- Needed: 10,000 a year of the trim ring between a pet feeder's round body and its lift-off dome. It also holds the camera window.
- Datum: vertical axis and floor; x right, y rearward. Both seams fall 20° to the front, crossing the axis at 280 (body) and 296 (dome).
- Body: outside radius 147 front, 122 rear. Its tongue stands 1.45 mm inside the skin, 2 mm past the seam. Screws, 2.9 mm, rise through lugs at height 241 (±87, -104) and 314 (±55, 95).
- Dome, positions in its seam plane: 6 x 2 magnets at (±52, -130.5) and (0, 113.2), 5 N each; four-pin contact block, head 14.5 x 6.5, at (-68.3, -120.9), turned -32°; clocking slot 6.5 x 5.8 at (14, 110.5); oval lip, 254.3 x 241 centred at (0, -13.25), which stands 2.4 mm deep in the ring's mouth.
- Camera at the front, height 236, behind 0.8 mm film, 12.3 mm across. Its holder is screwed from above at (±42, -130), where its bosses end at height 242.
- A level lid, and then a level tray, 237 mm across, lift out through the ring and may shift forward above the front edge. The lid is 247 mm across, with a tab at the rear to radius 133 and four lugs. As it lifts, the front two point 25° (right) and 39° (left) forward of its sides and reach radius 128; the rear two reach radius 130 at most.

The lid decides the opening. Because the rim slopes, the lid clears the low front edge first and then moves forward about 31 mm, so that its tab passes the rear; the tray needs only about 17 mm. The front lugs pass the ledge before the lid moves forward: the right one's outer corner is then 119 mm from the centre line and 47 mm forward, where the mouth reaches 121.5 mm, and the left one has as much room. The mouth can thus be an ellipse of 255 x 228 mm seen from above, centred 12 mm forward, and a ledge remains all round to carry the dome. Along the slope the mouth is 228 / cos 20° = 243 mm long, so the dome's 241 mm lip enters it, with 0.35 mm of play at each side.

I mould it in PC-ABS with a 2.5 mm skin and a ledge of the same thickness. The mouth's walls stand upright, in the direction the mould opens.

Four bosses hang from the ledge down to the body's lugs, so the screws stay hidden. Magnet seats are sunk 2.3 mm, which leaves the 2 mm magnets 0.3 mm below the rim. A 6 mm wide upright peg enters the dome's slot and allows one position only.

The film lies in a 0.95 mm deep seat, just below the surface, with a 6 mm pupil behind it. A slide forms both. Wells from above take the camera holder's screws.

The model, in FreeCAD:

```python
"""Band."""

import FreeCAD as App
import Part
from FreeCAD import Vector
from math import asin, cos, degrees, radians, sin, tan

WALL = 2.5
RIB = 1.5
DRAFT = 1
FINE = 0.6
BOSS, PILOT, CLEAR = 6.2, 2.4, 3.3  # for 2.9 mm thread-forming screws
MAGNET_D, MAGNET_H, MAGNET_BOSS = 6, 2, 9.2
RADIUS, SEAM = 152.5, 69
BARREL = 78
UPPER_ARCS = [(790, 9), (205, 31), (115, 80), (None, 90)]
SEAM_GAP = 0.4
LAP = 1.15
BAND_LAP = 2
TILT, BAND_Z, BAND_TOP = 20, 280, 296  # the band's two planes, by their heights on the axis
WINDOW_D = 12.5
PUPIL_D = 6
CAMERA_Z = 236
WINDOW_DEEP = 0.95


def polar(r, angle):
    return r * cos(radians(angle)), r * sin(radians(angle))


def pair(x, y):
    return [(-x, y), (x, y)]


FRONT_POSTS, FRONT_POST_R = (-50, -130), 135.5
BAND_POSTS, BAND_POST_R = (60, 120), 110
MOUTH_Y, MOUTH_A, MOUTH_B = -12, 127.5, 114
KEY_X, KEY_W, KEY_TOP = 14, 6, 338.2  # the peg that clocks the dome
CATCHES = pair(52, -130.5) + [(0, 113.2)]  # on the plane of the rim: three pairs of magnets, 5 N each
CATCH_DEEP = 2.3
DOME_CONTACTS = App.Placement(Vector(-68.3, -120.9, 0), App.Rotation(Vector(0, 0, 1), -32))
DOME_PLUG = (11, 3, 1.75)
HOLDER_SCREWS = pair(42, -130)
HOLDER_POST = 242


def skin_arcs():
    """The body's arcs above the level SEAM, as (centre r, centre h, radius, first and last slope); h runs away from that level."""
    slopes = [radians(FINE)] + [radians(end) for _, end in UPPER_ARCS]
    r, h, out = RADIUS - BARREL * tan(radians(FINE)), BARREL, []
    for (radius, _), a, b in zip(UPPER_ARCS, slopes, slopes[1:]):
        radius = radius or r / cos(a)
        cr, ch = r - radius * cos(a), h - radius * sin(a)
        out.append((cr, ch, radius, a, b))
        r, h = cr + radius * cos(b), ch + radius * sin(b)
    return out


def skin_at(z):
    """Radius and slope (degrees) of the skin at a height on its arcs."""
    h = z - SEAM
    cr, ch, radius, *_ = next(c for c in skin_arcs() if h <= c[1] + c[2] * sin(c[4]))
    slope = asin((h - ch) / radius)
    return cr + radius * cos(slope), degrees(slope)


def skin(inset=0):
    """The solid inside the upper skin; it runs on 10 past the level SEAM."""
    arcs = [[Vector(cr + (r - inset) * cos(u), 0, SEAM + ch + (r - inset) * sin(u)) for u in (a, (a + b) / 2, b)]
            for cr, ch, r, a, b in skin_arcs()]
    first, last, cut = arcs[0][0], arcs[-1][2], SEAM - 10
    outline = Part.makePolygon([
        Vector(0, 0, last.z),
        Vector(0, 0, cut),
        Vector(first.x + abs(first.z - cut) * tan(radians(FINE)), 0, cut),
        first,
    ])
    edges = outline.Edges + [Part.Arc(*points).toShape() for points in arcs]
    return Part.Face(Part.Wire(edges)).revolve(Vector(0, 0, 0), Vector(0, 0, 1), 360)


def slant(z):
    return App.Placement(Vector(0, 0, z), App.Rotation(Vector(1, 0, 0), TILT))


def on_slant(z, y):
    return z + y * tan(radians(TILT))


def above(plane, offset=0):
    return Part.makeBox(500, 500, 300, Vector(-250, -250, offset)).transformed(plane.toMatrix())


def front_plane(z):
    """The plane that touches the skin at the front: z along the outward normal, y upward."""
    r, slope = skin_at(z)
    return App.Placement(Vector(0, -r, z), App.Rotation(Vector(1, 0, 0), 90 - slope))


def pad_z(r, angle):
    """Height at which a boss of the band stands on its lug in the shell."""
    return round(on_slant(BAND_Z, polar(r, angle)[1])) - 1


RIM = slant(BAND_TOP)
LUGS = [(FRONT_POST_R, a) for a in FRONT_POSTS] + [(BAND_POST_R, a) for a in BAND_POSTS]


def within(solids, inside):
    return [s.common(inside) for s in solids]


def cone(places, d0, z0, d1, z1, plane=App.Placement()):
    (low, a), (high, b) = sorted([(z0, d0), (z1, d1)])
    solids = []
    for x, y in places:
        base = Vector(x, y, low)
        if a == b:
            solid = Part.makeCylinder(a / 2, high - low, base)
        else:
            solid = Part.makeCone(a / 2, b / 2, high - low, base)
        solids.append(solid.transformed(plane.toMatrix()))
    return solids


def boss(places, d, root, tip, draft=FINE, plane=App.Placement()):
    """Round bosses or cored pits of diameter d at the tip."""
    return cone(places, d + 2 * abs(tip - root) * tan(radians(draft)), root, d, tip, plane)


def hole(places, d, z0, z1, plane=App.Placement()):
    return cone(places, d, z0, d, z1, plane)


def lead_in(places, d, mouth, way, size=0.4):
    return cone(places, d + 2 * size, mouth, d - 0.4, mouth + way * (size + 0.2))


def pilot(places, mouth, end, d=PILOT):
    """Cored holes for thread-forming screws."""
    core = cone(places, d, mouth, d - 2 * abs(end - mouth) * tan(radians(FINE)), end)
    return core + lead_in(places, d, mouth, 1 if end > mouth else -1)


def round_top(solid, radius):
    """The solid with the edges of its highest flat face rounded."""
    flats = [f for f in solid.Faces if isinstance(f.Surface, Part.Plane)]
    top = max(flats, key=lambda f: f.CenterOfMass.z)
    return solid.makeFillet(radius, top.Edges)


def rounded_rectangle(x0, x1, y0, y1, z, r):
    corners = [(x1 - r, y1 - r, 0), (x0 + r, y1 - r, 90), (x0 + r, y0 + r, 180), (x1 - r, y0 + r, 270)]
    arcs = [Part.makeCircle(r, Vector(x, y, z), Vector(0, 0, 1), a, a + 90) for x, y, a in corners]
    edges = []
    for arc, following in zip(arcs, arcs[1:] + arcs[:1]):
        edges += [arc, Part.makeLine(arc.Vertexes[-1].Point, following.Vertexes[0].Point)]
    return Part.Wire(edges)


def pad(x0, x1, y0, y1, root, tip, r):
    """A drafted block with rounded corners."""
    d = abs(tip - root) * tan(radians(DRAFT))
    return Part.makeLoft([
        rounded_rectangle(x0, x1, y0, y1, root, r),
        rounded_rectangle(x0 + d, x1 - d, y0 + d, y1 - d, tip, r - d),
    ], True, True)


def upright(place, length, width, z, low, high):
    """A rectangle on a plane beside the rim's, drawn straight up and down as the band's mould opens."""
    face = Part.makePlane(length, width, Vector(-length / 2, -width / 2, z))
    face = face.transformed((RIM * place).toMatrix()).translated(Vector(0, 0, low))
    return face.extrude(Vector(0, 0, high - low))


def contact_pocket():
    length, width, rim = DOME_PLUG
    return upright(DOME_CONTACTS, length + 2 * rim + 0.8, width + 2 * rim + 0.9, -1, 0, 3)


band = skin().cut(above(RIM))
band = band.common(above(slant(BAND_Z + SEAM_GAP / 2)))
band = band.cut(round_top(skin(WALL).cut(above(RIM, -WALL)).Solids[0], WALL / 2))
band = band.cut(skin(LAP).cut(above(slant(BAND_Z + BAND_LAP + 0.1))))
mouth = Part.Ellipse(Vector(0, MOUTH_Y, 200), MOUTH_A, MOUTH_B).toShape()
band = band.cut(Part.Face(Part.Wire([mouth])).extrude(Vector(0, 0, 150)))

# Bosses under the ledge, and wells for the camera holder's screws
under = skin(1.5).cut(above(RIM, -1))
for at, z in [(polar(r, a), pad_z(r, a)) for r, a in LUGS]:
    ledge = on_slant(BAND_TOP, at[1])
    band = band.fuse(within(boss([at], BOSS, ledge + 2, z), under))
    band = band.cut(pilot([at], z, ledge - 2.2))
band = band.fuse(within(boss(HOLDER_SCREWS, 10.2, HOLDER_POST + 10, HOLDER_POST), under))
band = band.cut(boss(HOLDER_SCREWS, 6.6, HOLDER_POST + 10, HOLDER_POST + WALL))
band = band.cut(hole(HOLDER_SCREWS, CLEAR, HOLDER_POST, HOLDER_POST + WALL))

# Seats of the dome's magnets and contacts, and its peg
for at in CATCHES:
    x, y, z = RIM.multVec(Vector(*at, MAGNET_H / 2 - CATCH_DEEP))
    seat = under.common(above(RIM, -CATCH_DEEP - RIB))
    band = band.fuse(within(boss([(x, y)], MAGNET_BOSS, z + 5, z - 6), seat))
    band = band.cut(within(boss([(x, y)], MAGNET_D + 0.5, z + 5, z - 3), above(RIM, -CATCH_DEEP)))
band = band.cut([contact_pocket(), upright(DOME_CONTACTS, DOME_PLUG[0] + 0.6, DOME_PLUG[1] + 0.8, -1.75, -3, 3)])
key = pad(KEY_X - KEY_W / 2, KEY_X + KEY_W / 2, 101.7, 104.7, KEY_TOP - 6, KEY_TOP, 0.8)
band = band.fuse(key.common(above(RIM, -1))).removeSplitter()

# Camera window, and the pupil that flares behind it
front = front_plane(CAMERA_Z)
band = band.cut(boss([(0, 0)], WINDOW_D, 1, -WINDOW_DEEP, draft=10, plane=front))
band = band.cut(cone([(0, 0)], 9.6, -WINDOW_DEEP, PUPIL_D - 1, -WINDOW_DEEP - 1.3, plane=front))
forward = App.Placement(Vector(0, 0, 0), App.Rotation(Vector(1, 0, 0), 90))
band = band.cut(hole([(0, CAMERA_Z)], PUPIL_D, 140, 150, plane=forward))

result = band
Part.show(result)
```
